Yearly need: 800, two in each pump. The part seals a square cap, 60 x 60 mm with 9.5 mm corners, to the end of an air valve's body.

From the valve's axis: four 1/4 inch screws at ±20.5 mm both ways. A steel sleeve, 32 mm outside and 22 mm bore, ends level with the body's face and should be held there. The cap has a central recess with a rubber bumper 26.5 mm across, which reaches through your part to the sleeve's end. Pilot air at up to 8.6 bar comes out of the body through one 4 mm hole, 22 mm below the axis. It enters the cap, where channels lead to the recess from points 22 mm out on all four sides.

The clamped joint must measure 1.25 mm. Assemblers will fit this without looking which way is up.

Fitting it blind is the real requirement. I therefore punch an air hole on each of the four sides, 22 mm from the axis, though only one is used at a time. Any quarter turn, or either face up, then works.

The material is 1.5 mm nitrile sheet, die cut, squeezed to the 1.25 mm joint. The air holes are 5 mm against the body's 4 mm, which allows for a little misplacement. The screw holes are 7 mm.

The central opening is 27 mm. It clears the 26.5 mm bumper but still covers the outer 2.5 mm of the sleeve's end, so the clamped rubber holds the sleeve in place.

At least 5.5 mm of rubber remains between any opening and the edge, and 6 mm between the centre and the air holes. That is wide enough to cut cleanly and to handle without tearing.

The model, in CadQuery:

```python
"""Cap gasket."""

import cadquery as cq

UNC_1_4 = "1/4-20"
CLEAR = {UNC_1_4: 7}
FEED_Z = -22
FEED_D = 4
FEEDS = [(FEED_Z, 0), (-FEED_Z, 0), (0, FEED_Z), (0, -FEED_Z)]  # end caps and their gaskets work whichever way round they go on
GASKET_T = 1.5
END_W = 60
END_SCREWS = [(a * 20.5, b * 20.5) for a, b in ((1, 1), (-1, 1), (-1, -1), (1, -1))]
RECESS_D = 26

gasket = (
    cq.Workplane("XY")
    .box(END_W, END_W, GASKET_T, centered=(True, True, False))
    .edges("|Z")
    .fillet(9.5)
    .faces(">Z")
    .workplane(origin=(0, 0, GASKET_T))
    .hole(RECESS_D + 1)
    .pushPoints(END_SCREWS)
    .hole(CLEAR[UNC_1_4])
    .pushPoints(FEEDS)
    .hole(FEED_D + 1)
)

result = gasket
```
